A control console of about 25 kg hangs on the right end of a machine cabinet. This part closes that end and carries the console.

Heights are from the floor, sideways positions from the cabinet's middle (+ to the back):

- The frame is welded 40 mm steel tube. Its opening runs from -260 to +260 and from 180 to 350 high.
- The console's 2 mm side wall has four holes for M8 at -200 and +100, at heights 215 and 315. Its centre of mass is about 135 mm out from the frame.
- Cables pass through a 100 mm opening in that wall, at -50 and 265 high.
- A 16 mm air hose enters beside the console, at +225 and 265 high, in a grommet for a 24 mm hole.
- Keep wood dust out. 20 a year.

One flat sheet does both jobs. It measures 560 x 210 mm, so it laps 20 mm onto the tubes all round and can be welded along its edge without a close fit in the opening.

The console's 250 N hangs 135 mm out on bolts 100 mm apart in height, so each of the two upper M8 bolts is pulled with about 250 x 135 / 100 / 2 = 169 N. That is little for 3 mm of S235 so near its welded edge. The centres of the 9 mm bolt holes lie at least 35 mm inside the opening, which leaves room for nuts behind the sheet.

The 100 mm cable hole matches the console's own, and the 24 mm hole takes the hose grommet. All of it is laser-cut from one blank with no bends. S235 suits welding and painting with the frame.

CAD program (build123d, mm):

```python
"""End panel."""

from build123d import *

UP = (0, 0, 1)
RIGHT = (1, 0, 0)
BACK = (0, 1, 0)
BOTH = (-1, 1)
CLEAR = {3: 3.4, 4: 4.5, 5: 5.5, 6: 6.6, 8: 9, 10: 11}  # ISO 273 clearance holes
SINK = {4: 8, 5: 9.5, 6: 11, 10: 17.5}  # counterbores for ISO 4762 heads


def span(size, middle=0):
    return middle - size / 2, middle + size / 2


def four(a, b):
    """The corners of a centred a x b pattern."""
    return [(u * a / 2, v * b / 2) for u in BOTH for v in BOTH]


DECK_W = 600
DECK_T = 10
DECK_Z = 400
TUBE = 40
POST_H = 250
FRAME_Z = DECK_Z - DECK_T - POST_H
END_BAY = DECK_W - 2 * TUBE
BAY_H = POST_H - 2 * TUBE
END_PANEL_T, AIR_WAY = 3, (225, 265, 24)
CONSOLE_BOLTS = [(y - 50, z + 265) for y, z in four(300, 100)]
CONSOLE_WAY = (-50, 265, 100)  # cable way into the cabinet


def at(x, y, z, way=UP, across=None):
    """A place whose z points along way."""
    return Location(Plane((x, y, z), x_dir=across or (BACK if abs(Vector(way).X) > 0.01 else RIGHT), z_dir=way))


def block(xs, ys, zs, mode=Mode.ADD):
    with Locations((min(xs), min(ys), min(zs))):
        Box(abs(xs[1] - xs[0]), abs(ys[1] - ys[0]), abs(zs[1] - zs[0]), align=Align.MIN, mode=mode)


def holes(points, d, depth, way=UP, lead=0, pointed=False, mode=Mode.SUBTRACT):
    """Holes whose mouths face way."""
    down = (Align.CENTER, Align.CENTER, Align.MAX)
    with Locations(*[at(*point, way) for point in points]):
        Cylinder(d / 2, depth, align=down, mode=mode)
        if lead:
            Cone(d / 2, d / 2 + lead, lead, align=down, mode=mode)
        if pointed:
            with Locations((0, 0, -depth)):
                Cone(0, d / 2, 0.3 * d, align=down, mode=mode)


def screw_holes(points, size, depth, way=UP, sunk=0):
    holes(points, CLEAR[size], depth, way)
    if sunk:
        holes(points, SINK[size], sunk, way)


with BuildPart() as panel:
    block((-END_PANEL_T, 0), span(END_BAY + TUBE), span(BAY_H + TUBE, FRAME_Z + POST_H / 2))
    screw_holes([(0, y, z) for y, z in CONSOLE_BOLTS], 8, END_PANEL_T, RIGHT)
    for y, z, d in (CONSOLE_WAY, AIR_WAY):
        holes([(0, y, z)], d, END_PANEL_T, RIGHT)

result = panel.part
```
